A blower's housing needs a lower cover that lets the air in. Take the wheel's axis and the cover's underside as datum, in mm. The housing, of glass-filled PBT, ends at z 8 with a 2 mm wall. Its outline: radius 48 about (7.5, 0) for y above 0; radius 40.5 about the axis at the left front; straight sides at x −3 and 55.5 to the outlet at y −53. Where the left side meets the 40.5 radius, the wall also runs on along that radius into the outlet, as a tongue 2 thick that ends at (13, −37); the cover must carry it on down to its floor. A lip 0.9 thick, flush with the wall's inside, hangs 1.4 lower; the tongue hangs as low in its full thickness. Ledges 5 wide and 0.8 proud, tops at z 22, stand at (−27.1, −30.1), (15.8, 47.3) and (55.5, −18). The wheel starts at z 4.3, is 73.2 across, and its blades begin at 57 diameter. About 8 l/s enters from a 6 mm gap below. Three foam pads push up with 4 N each. It must close without tools or gasket, to UL 94 V-0. Make 200,000 a year.

I use PBT-GF30 V0, like the housing, so that both halves shrink and expand alike. The cover is a tray 8 mm deep with a 2 mm floor and the housing's outline.

Air must turn sharply out of a low gap. The inlet is therefore a 59 mm bell mouth with a 2.5 mm radius at its entry. Its inner edge rises to z 3.2, which leaves 1.1 mm to the wheel.

A step in the rim takes the housing's lip with 0.1 mm of play, so leaking air has to turn twice.

Three loops snap over the ledges. Each is 10 mm wide and 1.3 mm thick, with a 5.6 mm window that ends 0.2 mm above the ledge, so it always closes. It bends 0.7 mm over 14.2 mm: 1.5 × 1.3 × 0.7 / 14.2² = 0.7% strain, which this stiff grade bears. The open windows need no slide.

The model, in CadQuery:

```python
"""Inlet cover."""

import math
import cadquery as cq

DRAFT, RIB_DRAFT = 1, 0.5
SNAP_PLAY = 0.2
SEAM = 8
WALL = 2
SCROLL_R, SCROLL_SHIFT = 40.5, 7.5  # a narrow arc about the axis runs into a wide one beside it
MOUTH_LEFT, MOUTH_RIGHT, MOUTH_Y = -3, SCROLL_R + 2 * SCROLL_SHIFT, -53
TONGUE_END = -72  # degrees
LIP, LIP_H, PLAY = 0.9, 1.4, 0.1  # stepped seam
INLET_R, BELL_H, BELL_R = 29.5, 3.2, 2.5
LEDGE_W = 5
LOOP_W, LOOP_T, LOOP_BAR, LOOP_FOOT, LOOP_LEDGE = 10, 1.3, 2.5, 3, 22


def polar(r, angle):
    return r * math.cos(math.radians(angle)), r * math.sin(math.radians(angle))


def on_scroll(angle):
    """A place on the scroll wall, with x pointing out of it."""
    shift = SCROLL_SHIFT if angle > 0 else 0
    x, y = polar(SCROLL_R + shift, angle)
    return cq.Location((x + shift, y, 0), (0, 0, 1), angle)


LOOPS = [on_scroll(-132), on_scroll(80), cq.Location((MOUTH_RIGHT, -18, 0))]  # hold the cover


def drafted(plan, z0, z1, angle=RIB_DRAFT):
    """The plan at z0, drawn up or down to z1 with draft."""
    solid = plan.extrude(abs(z1 - z0), taper=angle)
    if z1 < z0:
        solid = solid.mirror("XY")
    return solid.translate((0, 0, z0))


def block(x0, x1, y0, y1, z0, z1, angle=RIB_DRAFT):
    plan = cq.Workplane().moveTo((x0 + x1) / 2, (y0 + y1) / 2).rect(x1 - x0, y1 - y0)
    return drafted(plan, z0, z1, angle)


def scroll(inset, front=MOUTH_Y, tongue=False):
    """The blower's plan, inset from its outside."""
    r, left, right = SCROLL_R - inset, MOUTH_LEFT + inset, MOUTH_RIGHT - inset
    neck = (left, -math.sqrt((SCROLL_R if tongue else r) ** 2 - left**2))
    plan = (
        cq.Workplane()
        .moveTo(*neck)
        .lineTo(left, front)
        .lineTo(right, front)
        .lineTo(right, 0)
        .threePointArc((SCROLL_SHIFT, r + SCROLL_SHIFT), (-r, 0))
    )
    if tongue:
        plan = (
            plan.threePointArc(polar(r, (TONGUE_END - 180) / 2), polar(r, TONGUE_END))
            .tangentArcPoint(polar(SCROLL_R, TONGUE_END), relative=False)
            .threePointArc(polar(SCROLL_R, TONGUE_END - 10), neck)
        )
    else:
        plan = plan.threePointArc(polar(r, -135), neck)
    return plan.close()


def room(to):
    """The air room of a shell, from the seam to a floor; it runs out through the mouth."""
    return drafted(scroll(WALL, MOUTH_Y - 5, tongue=True), SEAM, to, DRAFT)


half, eye = LOOP_W / 2, LEDGE_W / 2 + 0.3
loop = (
    block(PLAY, PLAY + LOOP_T, -half, half, SEAM, LOOP_LEDGE + LOOP_BAR)
    .cut(block(0, 6, -eye, eye, SEAM, LOOP_LEDGE + SNAP_PLAY))
    .union(block(-1, PLAY + LOOP_T, -half, -eye, SEAM, LOOP_FOOT))
    .union(block(-1, PLAY + LOOP_T, eye, half, SEAM, LOOP_FOOT))
)

cover = drafted(scroll(0), SEAM, 0, DRAFT)
for place in LOOPS:
    cover = cover.union(cq.Workplane(obj=loop.val().moved(place)))
lip = scroll(WALL - LIP - PLAY, MOUTH_Y - 5).extrude(-(LIP_H + PLAY)).translate((0, 0, SEAM))
cover = cover.cut(room(WALL)).cut(lip)

# bell mouth
cover = (
    cover.union(drafted(cq.Workplane().circle(INLET_R + 2.3), WALL, BELL_H, angle=35))
    .cut(cq.Workplane().circle(INLET_R).extrude(BELL_H))
    .faces("<Z")
    .edges(cq.selectors.NearestToPointSelector((0, 0, 0)))
    .fillet(BELL_R)
)

result = cover
```
